Each of a router's two antennas needs a joint that turns in the rear panel. Measure inward from the panel's face, in mm.
- Panel: 10.4 bore, with a 12.4 seat 1.5 deep for an O-ring of 1.5 cord.
- Bracket: same bore, far face at 19.
- Stops: ribs 1.5 below the axis, at radii 5.6 to 7.1, between 3.4 and 16.6; they should stop it ±90° from upright. A 3.4 keyway in the panel reaches radius 7.3 sideways, toward the other antenna.
- Spring leaf: face at 21.8, V notches 0.85 deep every quarter turn.
- Outside: the hinge axis crosses at −13.5. A 3 mm coiled spring pin must grip here in a 3.0 +0.07/0 hole. The antenna's slot is 7.3 wide; its stop faces land 4 above and 4 below the pin's axis.

A 1.13 cable passes from above the pin through the centre. Worst load is 2.1 N·m. We use 400,000 a year, and it must fit without tools.

Snap fingers and a loaded hinge in one small piece call for PA6 with 30 % glass, injection moulded with core pulls.

A 10 mm stub squeezes the O-ring by 20 %, and a 15.4 mm flange covers its seat. Two slits free a finger on each side, 13 mm long and about 1.3 mm thick. Their barbs bend in 0.6 mm to pass the bore, at 1.5 x 1.3 x 0.6 / 13² = 0.7 % strain, and spring out behind the bracket.

The middle web stays stiff. It carries the 3 mm lug, 12.6 mm long, that meets the ribs, and an end nose that drops 0.8 mm into the notches.

Outside, a fork 7 mm wide and 8 mm high fills the antenna's slot and offers both stop faces. Its nose is rounded to clear the slot as it folds. The pin hole has countersunk ends. A 1.5 mm channel leads the cable over the pin into a 2.6 mm bore.

The model, in CadQuery:

```python
"""Swivel. The hinge pin's axis is x; the stub points to +y, and z is up with the antenna upright.

The origin lies on the pin's axis, 13.5 outside the panel's face.
PIVOT_Y, FINGER_ROOT, KEY_Y and BRACKET_Y are measured from that face.
"""

import math

import cadquery as cq

PLAY, SLACK = 0.2, 0.3  # in bearings, and where two pieces' tolerances add up
PIVOT_Y = -13.5
KNUCKLE_BORE = 6  # the cable's bore in the knuckle, which is the antenna's slotted foot
CORE_DRAFT = 0.55
FLANGE_D = 15.4
FLANGE_T = 1.7
FORK_W, FORK_H, FORK_R, CHANNEL, CHANNEL_END, CHANNEL_ROOF, LEAD_BORE = 7, 8, 1.4, 1.5, 4.5, 1.8, 2.6
PIN_D = 3
FORK_LEAD_IN = 0.5
STUB_D, WEB, SLIT, FINGER_ROOT, BARB, BARB_W, BARB_L = 10, 5.4, 1, 6, 0.6, 5, 2.6
KEY_W, KEY_R, KEY_Y = 3, 7.1, (3.8, 16.4)  # the lug that ends the swivel's turn
BRACKET_Y = 19
DETENT, NOSE = 0.8, (2.2, 4.4)  # a nose on the stub's end, between these radii, clicks so deep into the leaf's notches


def flare(length):
    """What the draft adds to a core's width over this length."""
    return 2 * length * math.tan(math.radians(CORE_DRAFT))


def notch(depth):
    """The detent's V, with flanks at 45 degrees; its tip lies at the origin and it opens toward -y."""
    return [(0.15, 0), (-0.15, 0), (-0.15 - depth, -depth), (0.15 + depth, -depth)]


def fork_channel():
    # the lead's way over the hinge pin
    channel = (
        cq.Workplane("XZ", origin=(0, CHANNEL_END, FORK_H / 2 - PIN_D / 2 - PLAY))
        .rect(CHANNEL, FORK_H)
        .workplane(offset=30)
        .rect(CHANNEL + flare(30), FORK_H + flare(30))
        .loft(combine=True)
    )
    roof = (  # its roof slopes up to a blunt lip
        cq.Workplane("YZ", origin=(-FORK_W, CHANNEL_END, 1))
        .polyline([(1, -1), (1, FORK_H), (-CHANNEL_ROOF, FORK_H), (-CHANNEL_ROOF, CHANNEL_ROOF)])
        .close()
        .extrude(2 * FORK_W)
    )
    return channel.cut(roof)


def stub_hollow():
    # the lead's bore, and two slits that part the spring fingers from the stiff middle web
    bore = (
        cq.Workplane("ZX", origin=(0, CHANNEL_END - 0.8, 0))
        .circle(LEAD_BORE / 2)
        .workplane(offset=40)
        .circle((LEAD_BORE + flare(40)) / 2)
        .loft(combine=True)
    )
    slit = (
        cq.Workplane("ZX", origin=((WEB + SLIT) / 2, FINGER_ROOT - PIVOT_Y, 0))
        .rect(STUB_D + 2, SLIT)
        .workplane(offset=40)
        .rect(STUB_D + 2 + flare(40), SLIT + flare(40))
        .loft(combine=True)
    )
    return bore.union(slit).union(slit.mirror("YZ"))


seat, catch, r = -PIVOT_Y - SLACK, BRACKET_Y - PIVOT_Y, STUB_D / 2
face, crest, end = seat - FLANGE_T, r + PLAY + BARB, catch + BARB_L

barbs = (
    cq.Workplane("XY")
    .polyline([(0, catch), (crest, catch), (crest, catch + 0.6), (r - 0.2, end), (0, end)])
    .close()
    .revolve(360, (0, 0, 0), (0, 1, 0))
    .intersect(cq.Workplane("XY").box(FLANGE_D, 2 * end, BARB_W))
)

# the fork's nose runs clear of the knuckle; its flanks leave the nose at a tangent
nose_r = FORK_H / 2 - PLAY
shoulder = KNUCKLE_BORE / 2
angle = math.atan2(FORK_H / 2, shoulder) + math.acos(nose_r / math.hypot(shoulder, FORK_H / 2))
ty, tz = nose_r * math.cos(angle), nose_r * math.sin(angle)
fork = (
    cq.Workplane("YZ", origin=(-FORK_W / 2, 0, 0))
    .moveTo(ty, tz)
    .threePointArc((-nose_r, 0), (ty, -tz))
    .lineTo(shoulder, -FORK_H / 2)
    .lineTo(seat - 0.2, -FORK_H / 2)
    .lineTo(seat - 0.2, FORK_H / 2)
    .lineTo(shoulder, FORK_H / 2)
    .close()
    .extrude(FORK_W)
    .faces("|X")
    .edges()
    .fillet(FORK_R)
)
for side in (">X", "<X"):
    fork = (
        fork.faces(side)
        .workplane(origin=(0, 0, 0))
        .pushPoints([(0, 0)])
        .cskHole(PIN_D, PIN_D + 2 * FORK_LEAD_IN, 90)
    )

swivel = (
    cq.Workplane("XY")
    .polyline([
        (0, face - 0.2), (FLANGE_D / 2, face), (FLANGE_D / 2, seat - 0.1), (r, seat),
        (r, catch), (r - 0.4, end), (0, end),
    ])
    .close()
    .revolve(360, (0, 0, 0), (0, 1, 0))
    .union(barbs)
)
lug = cq.Workplane("XY", origin=(0, KEY_Y[0] - PIVOT_Y, 0)).box(
    KEY_W, KEY_Y[1] - KEY_Y[0], KEY_R, centered=(True, False, False)
)
detent = (  # the detent's nose
    cq.Workplane("XY", origin=(0, end + PLAY + DETENT, NOSE[0]))
    .polyline(notch(DETENT + PLAY))
    .close()
    .extrude(NOSE[1] - NOSE[0])
)
swivel = swivel.union(lug).union(detent).union(fork).cut(fork_channel()).cut(stub_hollow())

result = swivel
```
